Please draw a cover for the air opening in a steel battery box. Behind it lie packs and terminals at 51.8 V, so the cover should not conduct. Nothing 5 mm thick or more may get in, yet at least a third of the opening must stay free for air.

From the opening's centre: it is 122 mm wide and 102 mm high, with 4 mm corner radii, in a 0.8 mm wall. The wall has four holes for M3 screws, 68 mm to each side and 58 mm up and down. The box's lid hangs down to 76 mm above the centre.

Somebody will lean a thumb on it: count on 20 N in the weakest place. It sits outside, in a dry hall. We need 4 a year, and have a laser that cuts sheet plastic.

The cover has to insulate and the number is tiny, so it is laser cut from 3 mm black acetal, with no mould and no bends.

The outline is 150 x 130 mm. That puts 7 mm of material outside the screw centres and ends 11 mm below the lid's rim. Four 3.4 mm holes match the wall.

Air passes through two columns of ten slots, each 59 x 4 mm. The 4 mm height keeps out anything of 5 mm. Together they open 20 × 59 × 4 = 4720 mm², or 38% of the opening. A 4 mm bar down the middle ties the slats together.

The slats are 6.2 mm high. With 20 N in the middle of one, 122 mm long, held at both ends and without help from its neighbours, the moment is 20 × 122 / 8 = 305 N mm. The section modulus is 6.2 × 3² / 6 = 9.3 mm³, so the stress is 33 MPa, about half of what acetal bears.

Acetal burns, so this cover is no barrier against a pack fire.

The part in FreeCAD (millimetres):

```python
"""Vent."""

import FreeCAD as App
import Part
from FreeCAD import Vector

M3_CLEAR = 3.4
VENT_L = 150
VENT_H = 130
VENT_RIM = 14
VENT_T = 3
VENT_SLATS = 10
VENT_SCREWS = [(sx * (VENT_L - VENT_RIM) / 2, sy * (VENT_H - VENT_RIM) / 2) for sx in (-1, 1) for sy in (-1, 1)]

plate = Part.makeBox(VENT_L, VENT_H, VENT_T, Vector(-VENT_L / 2, -VENT_H / 2, 0))
plate = plate.makeFillet(4, [e for e in plate.Edges if abs(e.Length - VENT_T) < 1e-6])

slot_l = VENT_L / 2 - VENT_RIM - 2
slot_x = (VENT_L / 2 - VENT_RIM + 2) / 2
pitch = (VENT_H - 2 * VENT_RIM) / VENT_SLATS

cutters = []
for sx in (-1, 1):
    for i in range(VENT_SLATS):
        y = (i - (VENT_SLATS - 1) / 2) * pitch
        cutters.append(Part.makeBox(slot_l, 4, VENT_T + 2, Vector(sx * slot_x - slot_l / 2, y - 2, -1)))
for x, y in VENT_SCREWS:
    cutters.append(Part.makeCylinder(M3_CLEAR / 2, VENT_T + 2, Vector(x, y, -1)))

result = plate.cut(cutters)
Part.show(result)
```
